In a wafer lift, a greased upright lead screw stands on sealed ball bearings, with an open belt drive below them. This part turns with the screw and catches the spent grease that runs down it. Heights are measured from the top face of the upper bearing.

- Fill the 4 mm between the bearing's inner ring, flat from 10.6 to 14.1 mm across, and the screw's collar, 12 mm across and 2 mm high. The journal between them is 10.01 mm.
- Pass on 2 kN of clamping force and keep the bearings square.
- Roof the 15 mm hole round the screw. It opens at 2.6 mm into a trough 24 mm wide.
- Stay below the nut, which can come down to 6.1 mm, and between two screw heads that leave 22 mm free.
- Turn at 1500 rpm in room air, and stand wiping with isopropanol.
- 200 a year.

The grease must end up beside the bearings, so the part is a small cup on a hub, turned from 303. That steel cuts cleanly and needs no plating on its ground face.

The hub is 13.5 mm across. It bears on the inner ring alone and runs 0.75 mm clear in the 15 mm hole. Above it the floor widens to 20 mm, 2.5 mm past the hole's edge all round, so grease that drips off its edge lands in the trough, not in the hole. That width still leaves 1 mm to each screw head.

The rim rises 2 mm above the floor, level with the collar's top and 0.1 mm under the nut's lowest position. Between collar and rim there is room for π/4 × (18² − 12²) × 2 = 283 mm³ of grease.

The collar presses on a ring from 10.1 to 12 mm across: 2000 N / 33 mm² = 61 MPa, which 303 bears easily. Floor and rim are turned in one chucking. The hub's end is then ground with the cup lying on its rim, which makes the clamped faces parallel.

The part in OpenSCAD (millimetres):

```openscad
// Drip cup. Clamped under the screw's collar, it roofs the way through the base plate and keeps spent grease off bearings and belt.

$fn = 96;

thrust_bearing = [10, 22, 6];
cup_d = 20;
cup_h = 6;
cup_hub_h = 4;
cup_wall = 1;
spacer_bore = thrust_bearing[0] + 0.1;
spacer_d = 13.5;

// A turned piece, from the (diameter, z) pairs of its section.
module turned(points) {
    rotate_extrude()
        polygon([for (p = points) [p[0] / 2, p[1]]]);
}

under = cup_hub_h - cup_wall;
inside = cup_d - 2 * cup_wall;

turned([
    [spacer_bore, 0], [spacer_d, 0], [spacer_d, under], [cup_d, under], [cup_d, cup_h], [inside, cup_h], [inside, cup_hub_h],
    [spacer_bore, cup_hub_h]
]);
```
